A sharpening carriage slides 175 mm down a cloth cutter's head and back, close beside the presser foot's leg, a 6 mm steel rod. Lower down, the carriage's body clears that leg by only 0.8 mm, and this part has to keep them from touching. It lies on top of the carriage. With the guide rod's axis as datum, the leg is 12 mm to one side. The rod is 12 mm in diameter above this part and 9 mm where it passes through into the carriage. A screw from below, in the rod's end, draws it down. The carriage's top is a rounded boss, 8 mm in radius about the rod and 7 mm about a point 9 mm to the other side and 2 mm forward. When parked, there is 18 mm between the boss and the housing above. The foot, raised by hand, comes up against this part's underside. 150 a year.

The forces are those of a hand and a thin rod, so a flat plate is enough. I cut it by laser from 4 mm S235, drill its two holes, and chrome it, because it is in view.

The hole for the leg is 6.5 mm. That lets the leg move 0.25 mm to any side, well inside the 0.8 mm at the carriage's body, and still slides freely if the leg is not quite straight. The other hole is 9.1 mm for the guide rod's end. The rod's 12 mm shoulder then clamps the plate on the carriage, so it needs no screw of its own.

The outline follows the boss and runs out to a 6 mm radius round the leg, leaving at least 2.25 mm of metal beside the hole. Beyond the rod the plate lies on the boss, and that end keeps it from tipping when the foot is pushed up against the other.

The model, in OpenSCAD:

```openscad
// Leg steady, as it stands on the parked carriage. The origin is at the knife's edge on the table, with x to the back and z up; the guide rod's axis is at x = -32, y = 12, and the plate's underside at z = 222.

$fn = 96;
eps = 0.01;

PRESSER = [-32, 0];
PRESSER_D = 6;
GUIDE_ROD = [-32, 12];
CARRIAGE_TOP = 222;
STEADY_TOP = 226;

function polar(r, angle, centre = [0, 0]) =
    [centre[0] + r * cos(angle), centre[1] + r * sin(angle)];

// Direction from a circle's centre to where the string leaves it for the next circle.
function leaving(a, b) =
    atan2(b[1] - a[1], b[0] - a[0])
    - acos((a[2] - b[2]) / norm([b[0] - a[0], b[1] - a[1]]));

// The face inside a string drawn anticlockwise round [x, y, radius] circles.
module around(circles) {
    n = len(circles);
    steps = $fn / 2;
    ways = [for (k = [0 : n - 1]) leaving(circles[k], circles[(k + 1) % n])];
    polygon([
        for (k = [0 : n - 1])
            let (
                start = ways[(k + n - 1) % n],
                sweep = ((ways[k] - start) % 360 + 360) % 360
            )
            for (i = [0 : steps])
                polar(circles[k][2], start + sweep * i / steps, circles[k])
    ]);
}

module drill(place, d) {
    translate([place[0], place[1], CARRIAGE_TOP - eps])
        cylinder(d = d, h = STEADY_TOP - CARRIAGE_TOP + 2 * eps);
}

module steady() {
    difference() {
        translate([0, 0, CARRIAGE_TOP])
            linear_extrude(height = STEADY_TOP - CARRIAGE_TOP)
                around([
                    [PRESSER[0] - 0.5, PRESSER[1], 6],
                    [GUIDE_ROD[0], GUIDE_ROD[1], 8],
                    [GUIDE_ROD[0] - 2, 21, 7]
                ]);
        drill(PRESSER, PRESSER_D + 0.5);
        drill(GUIDE_ROD, 9.1);
    }
}

steady();
```
